This part holds the battery down in the base of a push-along robot, and carries a circuit board above it.

Datum: centre of the battery's footprint on the deck; x forward, z up.
- Battery: 96 (x) × 170 (y) × 78 mm, 2.2 kg, with a foam pad on top that should be squeezed to 4 mm.
- Its leads leave the +y end at x −38 to −18, up to z 53.
- Deck: M4 threads at x ±60.5, y ±35.
- Circuit board: 56 × 96 mm, centred at x 12, y 0, M3 holes on 48 × 88 mm, with at least 5 mm of air beneath it.
- Another panel's foot ends at x −69, and a gearbox reaches back to x 86.
- Load: the battery's weight, 22 N, in any direction, as the robot may be carried tilted.
- Indoors, dry. 3,000 a year.

The battery has to be held in three directions by something that comes off with four screws. A hat folded from 1.5 mm DC01 sheet does this, laser-cut and zinc plated, with no tooling of its own.

The top's underside is at z 82: 78 mm of battery and 4 mm of squeezed foam. The walls stand 0.5 mm off the battery's long sides and end in feet with the M4 holes. The feet stop at x ±67.5, short of the panel behind.

The hat is only 110 mm wide, which leaves the battery's ends open for the leads. A 40 mm tongue runs out over each end and folds down as an ear, 0.5 mm off the battery, to stop it sliding. The ears are 28 mm long and end at z 54, just above the lead outlet.

Four 4.2 mm holes take pressed-in M3 standoffs. These are 8 mm long including the sheet, so the board has 6.5 mm of air under it.

The model, in CadQuery:

```python
"""Battery hood, drawn at its place in the robot: the brief's datum lies at x -104, y 0, z 76."""

import cadquery as cq

THIN = 1.5
CLEAR = {2: 2.4, 3: 3.4, 4: 4.5, 5: 5.5, 6: 6.6}  # clearance holes by thread
STANDOFF_D = 4.2  # hole of an M3 self-clinching standoff
DECK_LOW, DECK_T = 70, 6  # height of the deck's underside, and its thickness
DECK = DECK_LOW + DECK_T
BATTERY, BATTERY_X = (96, 170, 78), -104
PAD_SQUEEZED = 4
HOOD_W, HOOD_FOOT, HOOD_EAR, HOOD_SCREW_Y, HOOD_PLAY = 110, 19, (40, 28), 35, 0.5
POWER_HOLES = (48, 88)
POWER_X = -92

HOOD_UNDER = DECK + BATTERY[2] + PAD_SQUEEZED
HOOD_TOP = HOOD_UNDER + THIN
HOOD_HALF = BATTERY[0] / 2 + HOOD_PLAY

end = BATTERY[1] / 2 + HOOD_PLAY
foot_end = HOOD_HALF + HOOD_FOOT

# Hat section with feet; bends have radius THIN inside and 2 * THIN outside
hood = (
    cq.Workplane("XZ", origin=(BATTERY_X, 0, 0))
    .polyline([
        (-foot_end, DECK),
        (-HOOD_HALF, DECK),
        (-HOOD_HALF, HOOD_UNDER),
        (HOOD_HALF, HOOD_UNDER),
        (HOOD_HALF, DECK),
        (foot_end, DECK),
        (foot_end, DECK + THIN),
        (HOOD_HALF + THIN, DECK + THIN),
        (HOOD_HALF + THIN, HOOD_TOP),
        (-HOOD_HALF - THIN, HOOD_TOP),
        (-HOOD_HALF - THIN, DECK + THIN),
        (-foot_end, DECK + THIN),
    ])
    .close()
    .extrude(HOOD_W / 2, both=True)
    .edges("|Y and (not (<X or >X or <Z or >Z))")
    .fillet(THIN)
    .edges("|Y and (<Z or >Z) and (not (<X or >X))")
    .fillet(2 * THIN)
)

# Ears bent down over the battery's ends
ears = (
    cq.Workplane("YZ", origin=(BATTERY_X, 0, 0))
    .polyline([
        (-end, HOOD_UNDER - HOOD_EAR[1]),
        (-end, HOOD_UNDER),
        (end, HOOD_UNDER),
        (end, HOOD_UNDER - HOOD_EAR[1]),
        (end + THIN, HOOD_UNDER - HOOD_EAR[1]),
        (end + THIN, HOOD_TOP),
        (-end - THIN, HOOD_TOP),
        (-end - THIN, HOOD_UNDER - HOOD_EAR[1]),
    ])
    .close()
    .extrude(HOOD_EAR[0] / 2, both=True)
    .edges("|X and (not (<Z or >Z))")
    .fillet(THIN)
    .edges("|X and >Z")
    .fillet(2 * THIN)
)
hood = hood.union(ears)

# Screw holes in the feet
hood = (
    hood.copyWorkplane(cq.Workplane("XY", origin=(BATTERY_X, 0, DECK + THIN)))
    .rarray(2 * HOOD_HALF + HOOD_FOOT + 5, 2 * HOOD_SCREW_Y, 2, 2)
    .hole(CLEAR[4])
)

# Standoff holes for the power board
hood = (
    hood.copyWorkplane(cq.Workplane("XY", origin=(POWER_X, 0, HOOD_TOP)))
    .rarray(*POWER_HOLES, 2, 2)
    .hole(STANDOFF_D)
)

result = hood
```
